A small rover's welded aluminium body needs a beam across its inside, behind the wheel-rocker pivots. Five are needed a year. Positions are from the beam's middle; x is to the left, y to the rear.

- The side walls' inner faces are at x = ±161, each with a pocket 1 mm deep to take the beam's end before welding.
- Two rubber stops, 20 mm across with M6 × 10 studs, hang under it at x = ±124.25. A rocker can push either one up with 325 N.
- Two cable sockets stand on it, each with two M3 screws: at x = −116 and −76, and at x = −59 and −25. The screws reach 6 mm in.
- A vertical 12 mm drain pipe passes at x = 16, y = 2.
- A cable clip with a 20 × 12 mm pad is glued underneath at x = −20.
- The body is powder coated after welding.

The beam joins two walls and gives threads to the stops and sockets, so a plain bar will do. Bar 22 mm wide is seldom stocked, so I mill 6061-T6 flat bar, 25 × 12 mm, to 22 mm wide and saw it to 324 mm: 322 between the walls plus 1 mm into each pocket. The pockets then hold it in place for welding.

The 12 mm thickness takes the full 10 mm of the stops' studs. The 22 mm width leaves metal beside the 12.3 mm pipe hole and room for the clip's pad.

With 325 N on one stop, the bending moment there is 10.6 N m. The section left beside the M6 hole has a modulus of 384 mm³, so the stress is 28 MPa. At the pipe hole the moment is smaller but so is the section, and the stress is again 28 MPa. Both are low, even for 6061 softened by welding.

All holes go straight through from one face, so drilling and tapping take one setting. Powder would clog the two M6 and four M3 threads, and the pipe has only 0.15 mm to spare all round, so all seven holes are plugged before the body is coated.

The model, in FreeCAD:

```python
"""Cross member. Carries the rockers' rear stops, the lid's sockets and a drain pipe. z = 0 is its underside."""

import FreeCAD as App
import Part
from FreeCAD import Vector

BODY_W = 330
SIDE_T = 4
INNER_X = BODY_W / 2 - SIDE_T
WALL_STEP = 1
SPAN_X = INNER_X + WALL_STEP
MEMBER_Y, MEMBER_W, MEMBER_T = 75, 22, 12
BAY_DRAINS = [(16, 77), (125, 200)]
PIPE_HOLE = 12.3
SEAT_END_X = 131
LEVER_T = 12
LEVER_RELIEF = 1.5
LEVER_X, LEVER_WEB = SEAT_END_X - LEVER_T, LEVER_T - LEVER_RELIEF
STOP_X = LEVER_X + LEVER_WEB / 2
LID_SOCKETS = {"bay": (-96, MEMBER_Y, 30, 18, 14, 0), "head": (-42, MEMBER_Y, 24, 18, 14, 0)}  # on the rear cross member
UNIT_EAR = 10


def both(points):
    """The points and their mirror images across x = 0."""
    return [(s * x, y) for s in (1, -1) for x, y in points]


def corners(x, y):
    return both([(x, y), (x, -y)])


def unit_screws(unit):
    """Where an electronic unit's feet are screwed down."""
    x, y, length, width, _, turn = unit
    feet = corners((length + UNIT_EAR) / 2, width / 2 - 8) if width > 50 else both([((length + UNIT_EAR) / 2, 0)])
    return [(x - b, y + a) if turn else (x + a, y + b) for a, b in feet]


LID_SOCKET_SCREWS = [p for unit in LID_SOCKETS.values() for p in unit_screws(unit)]

member = Part.makeBox(2 * SPAN_X, MEMBER_W, MEMBER_T, Vector(-SPAN_X, -MEMBER_W / 2, 0))
for d, places in ((6, both([(STOP_X, MEMBER_Y)])), (3, LID_SOCKET_SCREWS), (PIPE_HOLE, BAY_DRAINS[:1])):
    for x, y in places:
        member = member.cut(Part.makeCylinder(d / 2, MEMBER_T + 2, Vector(x, y - MEMBER_Y, -1)))

result = member
Part.show(result)
```
